A 190 kg underwater vehicle, built three times a year for sea water, needs a keel member that joins two pillar feet and carries what hangs below. From midway between them, the feet are 100 mm wide and sit on top at 280 fore and aft, each with four M8 on 156 × 56 and three holes, 28 apart, for leads whose plugs are 20 across; the rear foot's leads run in rubber grommets of 21 bore, pushed in from below through keel and foot, and the front foot's holes only flood its pillar; two anodes (M6, 50 apart lengthwise) sit at 450 forward and 500 aft, and four trim weights (M6, 60 apart across) at 45.5 and 136.5 either way, changed from above. M6 bolts cross it 22 below its top: for payload frames with a 100.6 gap at 518.5 and 242.5 forward, for battery saddles 89.4 wide that reach up inside it at 65 and 395 aft, and for two sensor ribs, one along each side, each with bolts at 505 and 575 aft, and the front frame loads it with up to 900 N.

The hung parts want two upright walls about 100 mm apart with room between them, which is a channel, open side down. I saw it from 6061-T6, 100 × 40 × 5 mm, to 1,145 mm, so that it runs 26.5 mm past the front frame's bolts and 25 mm past the ribs' last.

The worst bending is at the front foot's outer bolts: 900 N × 160 mm over a section modulus of 4,070 mm³ is 35 MPa, so 5 mm walls are ample. They also fit between the saddles and the frames with 0.3 mm to spare each side.

The lead holes are 24 mm, so that a grommet of 21 mm bore still passes a 20 mm plug. The grommet's flange covers the lower edge, round which the leads bend; the outer edge, under the foot, is broken by 0.5 mm to spare the grommet's rubber. The trim weights' holes are 8.7 mm for clinch nuts, because nobody can hold a loose nut above the battery. All other holes are plain clearance holes, drilled from outside.

CAD program (build123d, mm):

```python
"""Lower spine, drawn upside down: its top is z = 0 and its legs point to +z. x points aft from midway between the feet."""

import math
from functools import cache
from build123d import *

PILLAR_Y = 280
SPINE_W, SPINE_H, SPINE_T = 100, 40, 5
SPINE_BOLT = 22  # from the spine's back
LOWER_SPINE_Y = (-545, 600)
PAD_BOLT = 78
FOOT_BOLT = 28
CABLE_HOLE = 24
LANES = (-28, 0, 28)
ANODE_Y, ANODE_PITCH = (-450, 500), 50
WEIGHT_STEP = 91
WEIGHT_PITCH = 60
KEEL_SEATS, HULL_SEATS, CLINCH = 4, 2, (8.7, 0.9, 11, 4)  # for trim weights; the clinch nuts' shank and body
BAND_Y = (65, 395)
FRAME_T = 15
FRONT_FRAME_Y, REAR_FRAME_Y = -511, -235  # rear faces
KEEL_BOLT_Y = (505, 575)
CLEAR = {3: 3.4, 4: 4.5, 5: 5.5, 6: 6.6, 8: 9}
X, Y, Z = Vector(1, 0, 0), Vector(0, 1, 0), Vector(0, 0, 1)
FROM_TOP = (Align.CENTER, Align.CENTER, Align.MAX)
SIDES = (-1, 1)


def sin(angle):
    return math.sin(math.radians(angle))


def cos(angle):
    return math.cos(math.radians(angle))


def spot(point, normal=Z, x=None):
    """A place on a face; its z points out of the face."""
    normal = Vector(normal)
    return Plane(point, x_dir=x if x is not None else Y if abs(normal.X) > 0.9 else X if abs(normal.X) < 1e-9 else Z.cross(normal), z_dir=normal).location


def grid_of(pitches, z=0, normal=Z, centre=(0, 0)):
    xs, ys = ([-p / 2, p / 2] if p else [0] for p in pitches)
    return [spot((centre[0] + x, centre[1] + y, z), normal) for x in xs for y in ys]


def outline(corners):
    """A face from corners (x, y) or (x, y, radius)."""
    points, ends, edges = [Vector(*c[:2]) for c in corners], [], []
    for k, corner in enumerate(corners):
        radius, here = corner[2] if len(corner) > 2 else 0, points[k]
        a, b = (points[k - 1] - here).normalized(), (points[(k + 1) % len(points)] - here).normalized()
        angle = a.get_angle(b) / 2
        back = radius * cos(angle) / sin(angle)
        ends.append((here + a * back, here + (a + b).normalized() * (radius / sin(angle) - radius) if radius else None, here + b * back))
    for k, (start, middle, end) in enumerate(ends):
        if (start - ends[k - 1][2]).length > 1e-6:
            edges.append(Edge.make_line(ends[k - 1][2], start))
        if middle is not None:
            edges.append(Edge.make_three_point_arc(start, middle, end))
    face = Face(Wire(edges))
    return face if face.normal_at().Z > 0 else -face


def mirrored(corners):
    """The corners of the +x side, followed by those of the other."""
    return corners + [(-c[0], *c[1:]) for c in reversed(corners)]


def drill(diameter, depth, spots):
    with Locations(*spots):
        Cylinder(diameter / 2, depth, align=FROM_TOP, mode=Mode.SUBTRACT)


def channel(ends):
    """A spine along x, its back on z = 0."""
    a, b = SPINE_W / 2, SPINE_W / 2 - SPINE_T
    with BuildPart() as part:
        with BuildSketch(Plane.YZ.offset(ends[0])):
            add(outline(mirrored([(a, 0), (a, SPINE_H), (b, SPINE_H), (b, SPINE_T)])))
        extrude(amount=ends[1] - ends[0])
    return part.part


def in_legs(stations):
    return [spot((y, side * SPINE_W / 2, SPINE_BOLT), Y * side) for y in stations for side in SIDES]


def in_back(stations, pitch=0):
    return [s for y in stations for s in grid_of((0, pitch), 0, -Z, (y, 0))]


def spine_holes(diameter, spots, lead=0.5):
    """Through a spine's wall, with the outer edge broken."""
    drill(diameter, SPINE_T, spots)
    with Locations(*spots):
        Cone(diameter / 2, diameter / 2 + lead, lead, align=FROM_TOP, mode=Mode.SUBTRACT)


FRAME_Y = (FRONT_FRAME_Y - FRAME_T / 2, REAR_FRAME_Y - FRAME_T / 2)
PILLARS = (-PILLAR_Y, PILLAR_Y)
PAD_BOLT_Y = [y + side * PAD_BOLT for y in PILLARS for side in SIDES]
FRONT_LANES, REAR_LANES = ([y + lane for lane in LANES] for y in PILLARS)
LANE_Y = FRONT_LANES + REAR_LANES
ANODE_BOLT_Y = [y + side * ANODE_PITCH / 2 for y in ANODE_Y for side in SIDES]
KEEL_SEAT_Y, HULL_SEAT_Y = ([(k - (count - 1) / 2) * WEIGHT_STEP for k in range(count)] for count in (KEEL_SEATS, HULL_SEATS))


@cache
def make_lower_spine():
    with BuildPart() as part:
        add(channel(LOWER_SPINE_Y))
        drill(CLEAR[8], SPINE_T, in_back(PAD_BOLT_Y, 2 * FOOT_BOLT))
        spine_holes(CABLE_HOLE, in_back(LANE_Y))
        drill(CLEAR[6], SPINE_T, in_legs(FRAME_Y + BAND_Y + KEEL_BOLT_Y) + in_back(ANODE_BOLT_Y))  # the anodes' seats are left bare
        drill(CLINCH[0], SPINE_T, in_back(KEEL_SEAT_Y, WEIGHT_PITCH))
    return part.part


result = make_lower_spine()
```
